To set a robot's forearm roll to zero, a fitter pushes a 5 mm pin through this piece, which turns with the forearm, into a fixed lug on the gearbox. The forearm's round adapter has a flat-bottomed slot, 24.04 mm wide and 4 mm deep, with an M5 thread in its floor; take that thread's mouth as datum. The lug's face lies 8 mm from it along the forearm, toward the elbow, and the lug reaches from 12 to 36 mm outward. Its pin hole is 23 mm outward and 7.5 mm to the side. The forearm turns ±190°, so the two must never touch. The pin is only pushed in by hand; oil mist and knocks are usual, and 300 are made a year.

The tab carries no working load, but it must return to the same angle whenever it has been off. The slot does that as long as the block goes in the same way round: it is 24 mm wide, with 0.04 mm of play, so one M5 × 40 screw is enough and no dowel is needed. But the block also fits turned half round about its screw. Its pin hole, 108 mm out from the forearm's axis, then lies 7.5 mm to the wrong side, and the pin still enters the lug with the forearm 8° off zero. So an arrow 6 mm long, engraved 0.5 mm deep in its outer end beside the screw head, points to the elbow. On the loose block, seen from that end and looking along the arrow, the pin hole lies to the right of the screw. The fitter can check it with the pin in: the tab's sides are then flush with those of the lug, which is also 24 mm wide; with the tab the wrong way round they stand 15 mm apart.

It is 14 mm thick along the forearm, centred on the screw, which leaves a 1 mm gap to the lug. At 36 mm high it ends level with the lug. The 5 mm hole runs through the whole thickness and so guides the pin squarely. It sits 7.5 mm off centre, clear of the screw. The head is sunk to 30 mm, out of harm's way.

Aluminium bar milled to a plain block is quick to make and light. Corners are rounded by 2 mm.

CAD program (build123d, mm):

```python
"""Zero tab."""

import math
from typing import NamedTuple
from build123d import *

def front(x, y=0, z=0):
    return Plane((x, y, z), (0, 1, 0), (1, 0, 0)).location


def corners(width, height, radius, x=0, y=0):
    """The four corner circles of a rounded rectangle."""
    return tuple((x + i * (width / 2 - radius), y + j * (height / 2 - radius), radius) for i, j in ((1, -1), (1, 1), (-1, 1), (-1, -1)))


PITCH = {3: 0.5, 4: 0.7, 5: 0.8, 6: 1, 8: 1.25, 10: 1.5, 12: 1.75, 14: 2, 16: 2}
CLEAR = {3: 3.4, 4: 4.5, 5: 5.5, 6: 6.6, 8: 9, 10: 11, 12: 13.5, 14: 15.5, 16: 17.5}
SINK = {3: 6.5, 4: 8, 5: 9.5, 6: 11, 8: 14.5, 10: 17.5, 12: 20, 14: 22.5, 16: 26}


class Bolts(NamedTuple):
    """Screws or dowels across a joint face, whose z points to their heads. grip: how much of their length lies above that face."""

    face: Location
    points: tuple
    size: int
    length: float
    grip: float

    @property
    def thread(self):
        return math.ceil(self.length - self.grip + 2 * PITCH[self.size])

    @property
    def drilled(self):
        return math.ceil(self.thread + 2 * PITCH[self.size])

    def within(self, frame):
        return self._replace(face=frame.inverse() * self.face)

    def places(self, z=0):
        return [self.face * Pos(x, y, z) for x, y in self.points]

    def heads(self, *frames):
        return [frame * place for frame in frames for place in self.places(self.grip)]

    def single(self, k):
        """One of them alone, as seen from the first."""
        (x, y), (u, v) = self.points[0], self.points[k]
        return self._replace(face=self.face * Pos(x, y), points=((u - x, v - y),))


def stepped(z, *steps):
    """A contour from z through steps of (diameter, up to z)."""
    starts = (z, *(to for _, to in steps))
    return tuple(p for (d, to), start in zip(steps, starts) for p in ((d / 2, start), (d / 2, to)))


FLOOR = Location()
ZERO_HOLE, WRIST_ZERO_HOLE, ZERO_DEEP = 8, 5, 12
TAB, TAB_AT = (14, 24, 36), Plane((0, -85, 9), (0, 0, 1), (0, -1, 0)).location
TAB_ZERO = TAB_AT * front(TAB[0] / 2, 7.5, 23)  # through the tab, into a lug of the reducer's case
TAB_SCREW = Bolts(TAB_AT, ((0, 0),), 5, 40, 30)
ARROW, ARROW_DEEP = ((-2.5, 8.5, 0.5), (-0.5, 7, 0.5), (0, 8, 0), (2.5, 8.5, 0.5), (0, 9, 0), (-0.5, 10, 0.5)), 0.5  # points to the elbow, for the tab also fits turned half round; cut with a 1 mm cutter


def band(circles, grow=0):
    """A band laid counter-clockwise round circles (x, y, r), hollow where r is negative: for each, where it arrives and leaves, its centre and radius."""
    rounds, normals = [(Vector(x, y), r + grow) for x, y, r in circles], []
    for (a, ra), (b, rb) in zip(rounds, rounds[1:] + rounds[:1]):
        angle = math.atan2((b - a).Y, (b - a).X) - math.acos((ra - rb) / (b - a).length)
        normals.append(Vector(math.cos(angle), math.sin(angle)))
    return [(c + normals[k - 1] * r, c + normals[k] * r, c, r) for k, (c, r) in enumerate(rounds)]


def outline(circles, grow=0):
    corners_, edges = band(circles, grow), []
    for k, (arrive, leave, _, _) in enumerate(corners_):
        edges.append(Edge.make_line(corners_[k - 1][1], arrive))
        if (leave - arrive).length > 1e-6:
            edges.append(Edge.make_tangent_arc(arrive, edges[-1].tangent_at(1), leave))
    return Face(Wire(edges))


def revolved(face, points):
    """A solid of revolution about the face's z through (radius, z); a third number rounds that corner."""
    with BuildPart() as solid:
        with BuildSketch(Plane.XZ) as section:
            with BuildLine():
                Polyline(*[p[:2] for p in points], close=True)
            make_face()
            for p in points:
                if len(p) > 2:
                    fillet(section.vertices().sort_by_distance((p[0], p[1], 0))[0], p[2])
        revolve(axis=Axis.Z)
    return solid.part.moved(face)


def rod(face, d, start, end):
    return Solid.make_cylinder(d / 2, end - start, Plane.XY.offset(start)).moved(face)


def cut(*tools):
    add(list(tools), mode=Mode.SUBTRACT)


def cleared(bolts, sunk=0):
    """Clearance holes, counterbored to sunk above the heads' seat."""
    steps = stepped(-8, (CLEAR[bolts.size], bolts.grip), (SINK[bolts.size], bolts.grip + sunk)) if sunk else stepped(-8, (CLEAR[bolts.size], bolts.grip + 0.5))
    hole = revolved(FLOOR, ((0, -8), *steps, (0, steps[-1][1])))
    cut(*(hole.moved(place) for place in bolts.places()))


def zero_hole(face, d=ZERO_HOLE, depth=ZERO_DEEP):
    cut(rod(face, d, -depth, 2))


with BuildPart() as tab:
    extrude(outline(corners(*TAB[:2], 2)), amount=TAB[2])
    cleared(TAB_SCREW.within(TAB_AT), sunk=TAB[2])
    zero_hole(TAB_AT.inverse() * TAB_ZERO, WRIST_ZERO_HOLE, TAB[0])
    cut(Solid.extrude(outline(ARROW), (0, 0, 2 * ARROW_DEEP)).moved(Pos(0, 0, TAB[2] - ARROW_DEEP)))

result = tab.part
```
